A small quadcopter has four arms that fold by hand about vertical pins. This part joins an arm's rod to its pin. Datum: the pin's axis, and the part's underside at z = 0.

- The pin is an M2 screw. The frame's upper plate lies at z 11.6, and tightening the screw must not clamp the arm.
- An O-ring, 2.5 mm bore and 1.5 mm cord, lies round the pin under that plate. Squeezed by 0.3 mm, it gives the drag.
- A frame wall, 7.7 mm bore and 11 mm outside, wraps 225° round the pin. It rises from a floor at z 0, on which the part turns, and carries the upper plate. Its ends must stop the arm after 45° of swing.
- The rod is 3 mm carbon, bonded in, its axis at z 2.8 and its end 2.8 mm from the pin's axis.
- At the motor, 45.5 mm out: 20 N sideways or 10 N upwards.
- 160 a year.

At 160 a year, solid filament prints in PETG are cheapest, built upright. The 2.2 mm pin bore and the 3.1 mm rod socket are drilled in one jig, so that they stand square.

The block is 11.4 mm high, which leaves 0.2 mm under the plate: the screw tightens the frame, and only the O-ring presses on the block. The ring's seat lies at z 10.4, which gives the 0.3 mm squeeze.

The eye is 7.4 mm across, for 0.15 mm of play in the wall. The gap in the wall is 135° and the swing 45°, so the head's shoulders stand 45° either side of the rod. Only their lowest 2.8 mm touches; above, they are cut back by 3°, which keeps the lever on the wall's root short.

The socket is 5.9 mm deep, and its drill point stops 0.8 mm short of the pin bore. At 20 N the rod presses its mouth with about 47 MPa, close to PETG's yield, so this needs a test.

The model, in FreeCAD:

```python
"""Pivot block. The pivot is the Z axis, and the rod leaves along +x."""

import math
import FreeCAD as App
import Part
from FreeCAD import Vector

PLATE = 2
GAP = 14
DECK = PLATE + GAP  # underside of the top plate, from the frame's underside
LEAD_IN = 0.3
M2_CLEAR = 2.2
RING_BORE, RING_CORD, RING_SQUEEZE, RING_PLAY = 2.5, 1.5, 0.3, 0.2  # O-ring in each pivot block: its squeeze sets the arm's drag
DRILL_POINT = 118
ARM_Z = 4.4  # underside of the block, from the frame's underside; the model itself starts at z = 0
EYE_D, HEAD_W, HEAD_TO, HEAD_R, SHOULDER = 7.4, 8, 8.7, 6.5, 45  # the shoulders are radial, at this angle to the rod
BLOCK_GAP = 0.2  # the top plate bears on the frame's wall, and only the O-ring on the block
BLOCK_H = DECK - ARM_Z - BLOCK_GAP
RING_SEAT = DECK - ARM_Z - RING_CORD + RING_SQUEEZE
STOP_H, STOP_RELIEF = 2.8, 3  # only the foot of a shoulder meets its stop, which so bears 20 N at the motor; above, it is cut back so many degrees
ROD_FROM = 2.8
ROD_UP = 2.8
SOCKET_D = 3.1


def polar(r, angle):
    return Vector(r * math.cos(math.radians(angle)), r * math.sin(math.radians(angle)), 0)


def block_plan(shoulder):
    """The eye, and the head between its two radial shoulders."""
    side, fillet = HEAD_W / 2, 1
    nose = Vector(HEAD_TO - HEAD_R, 0, 0)
    reach = math.sqrt((HEAD_R - fillet) ** 2 - (side - fillet) ** 2)
    centre = nose + Vector(reach, side - fillet, 0)
    angle = math.degrees(math.atan2(side - fillet, reach))

    # one side of the head, from the eye to the nose
    left = [
        polar(EYE_D / 2, shoulder),
        Vector(side / math.tan(math.radians(shoulder)), side, 0),
        centre + Vector(0, fillet, 0),
        centre + polar(fillet, (angle + 90) / 2),
        nose + polar(HEAD_R, angle),
    ]
    right = [Vector(p.x, -p.y, 0) for p in left]
    outline = [
        Part.LineSegment(right[0], right[1]),
        Part.LineSegment(right[1], right[2]),
        Part.Arc(right[2], right[3], right[4]),
        Part.Arc(right[4], Vector(HEAD_TO, 0, 0), left[4]),
        Part.Arc(left[4], left[3], left[2]),
        Part.LineSegment(left[2], left[1]),
        Part.LineSegment(left[1], left[0]),
        Part.Arc(left[0], Vector(-EYE_D / 2, 0, 0), right[0]),
    ]
    return Part.Face(Part.Wire([c.toShape() for c in outline]))


def rod_socket(depth):
    """A drilled socket with a lead-in, from z = 0 inward; it runs on a little outside."""
    r = SOCKET_D / 2
    bore = Part.makeCylinder(r, depth + LEAD_IN, Vector(0, 0, -LEAD_IN))
    mouth = Part.makeCone(r + 2 * LEAD_IN, r, 2 * LEAD_IN, Vector(0, 0, -LEAD_IN))
    point = Part.makeCone(r, 0, r / math.tan(math.radians(DRILL_POINT / 2)), Vector(0, 0, depth))
    return bore.multiFuse([mouth, point]).removeSplitter()


foot = block_plan(SHOULDER).extrude(Vector(0, 0, STOP_H))
upper = block_plan(SHOULDER - STOP_RELIEF).extrude(Vector(0, 0, BLOCK_H - STOP_H))
upper.translate(Vector(0, 0, STOP_H))
block = foot.fuse(upper).removeSplitter()

r, recess = M2_CLEAR / 2, RING_BORE / 2 + RING_CORD + RING_PLAY
block = block.cut(Part.makeCylinder(r, BLOCK_H))
block = block.cut(Part.makeCylinder(recess, BLOCK_H - RING_SEAT, Vector(0, 0, RING_SEAT)))
block = block.cut(Part.makeCone(r, r + LEAD_IN, LEAD_IN, Vector(0, 0, RING_SEAT - LEAD_IN)))

socket = rod_socket(HEAD_TO - ROD_FROM)
socket.Placement = App.Placement(Vector(HEAD_TO, 0, ROD_UP), App.Rotation(Vector(0, 1, 0), -90))
block = block.cut(socket)

result = block.removeSplitter()
Part.show(result)
```
